- Two of these levers on a breaker's output shaft hold the cam roller between them. A catch hooks one of them to keep the breaker closed; the other carries a small pin. Both are to be the same piece: 6,000 a year.
- Datum: shaft axis, breaker open, angles anticlockwise. Closing turns the shaft -45°.
- Shaft seats: Ø25, flats 21 apart along 212.5°, each 7.5 long beside a collar.
- Roller Ø32 on a pressed pin Ø12, at radius 50, 155°. At -48° a pillar Ø16 beside the levers, fixed at radius 48.7, 78.9°, must stop the roller, not them.
- Catch, 7.5 thick: with the breaker closed its hook face lies at 261° and reaches in to radius 36.5.
- Small pin Ø6: radius 24.2, 280°.
- Loads, estimated: 2 kN on the roller, 60 N m held by the catch.
- Dry gas, 10,000 operations.

Catch, cam roller and shaft meet in one flat lever, and making both alike costs only a spare hole in one and an unused latching edge on the other.

The latched edge is the end of a sector of radius 40. It stands at 306° when open, so 45° of closing brings it to the hook at 261°. The hook laps it by 3.5. The load there is about 60 / 0.038 = 1.6 kN, or 1,600 / (3.5 x 7.5) = 61 MPa. The edge slides under that load at every trip, so the sector is case-hardened and the edge ground.

The arm tapers from radius 21 at the shaft to 13 round the roller's pin. At -48° the pillar's middle lies 43 out along the arm, 7 short of the pin, and 23 to the side; there the arm is broader than 13. Its edge passes 8.5 from that middle, so it still clears the pillar, of radius 8, by 0.5 when the roller, of radius 16, touches: the pillar meets the roller first. The pin's hole is 11.97, for a press fit.

I cut the blank from 8 mm plate by laser, mill the outline, broach the flatted bore and grind both sides to 7.5, the length of the seats. Inside corners are R3, as the cutter leaves them.

The part in OpenSCAD (millimetres):

```openscad
// Output lever. The catch hooks the edge of its sector when the breaker is closed.

$fn = 180;

STROKE = 45;
COUPLER_ANGLE = 212.5;
GROUND_T = 7.5;
ROLLER_ARM = 50;
ROLLER_ANGLE = 155;
ROLLER_PIN = 12;
SECTOR_R = 40;
HOOK_WAY = 261;
SECTOR = [250, HOOK_WAY + STROKE];
SEAT = [25, 21];
BLOCKING_SPAN = [287, 330];
BLOCKING_PIN = [6, [24, -3]];  // the small pin: its diameter, and its place along and across a line at BLOCKING_SPAN[0]
TIGHT = 0.03;

function polar(radius, angle) = radius * [cos(angle), sin(angle)];

// Two round ends and the tangent web between them.
module web(a, ra, b, rb) {
    hull() {
        translate(a) circle(r = ra);
        translate(b) circle(r = rb);
    }
}

module sector(radius, start, end) {
    intersection() {
        circle(r = radius);
        polygon([[0, 0], polar(3 * radius, start), polar(3 * radius, end)]);
    }
}

module flatted(seat, angle = 0) {
    intersection() {
        circle(d = seat[0]);
        rotate(angle) square([2 * seat[0], seat[1]], center = true);
    }
}

// The inside corners of a milled outline.
module round_roots(radius = 3) {
    offset(r = -radius) offset(delta = radius) children();
}

roller = polar(ROLLER_ARM, ROLLER_ANGLE);

linear_extrude(height = GROUND_T)
    difference() {
        round_roots() {
            sector(SECTOR_R, SECTOR[0], SECTOR[1]);
            web([0, 0], 21, roller, 13);
        }
        flatted(SEAT, COUPLER_ANGLE);
        translate(roller) circle(d = ROLLER_PIN - TIGHT);
        rotate(BLOCKING_SPAN[0]) translate(BLOCKING_PIN[1]) circle(d = BLOCKING_PIN[0]);
    }
```
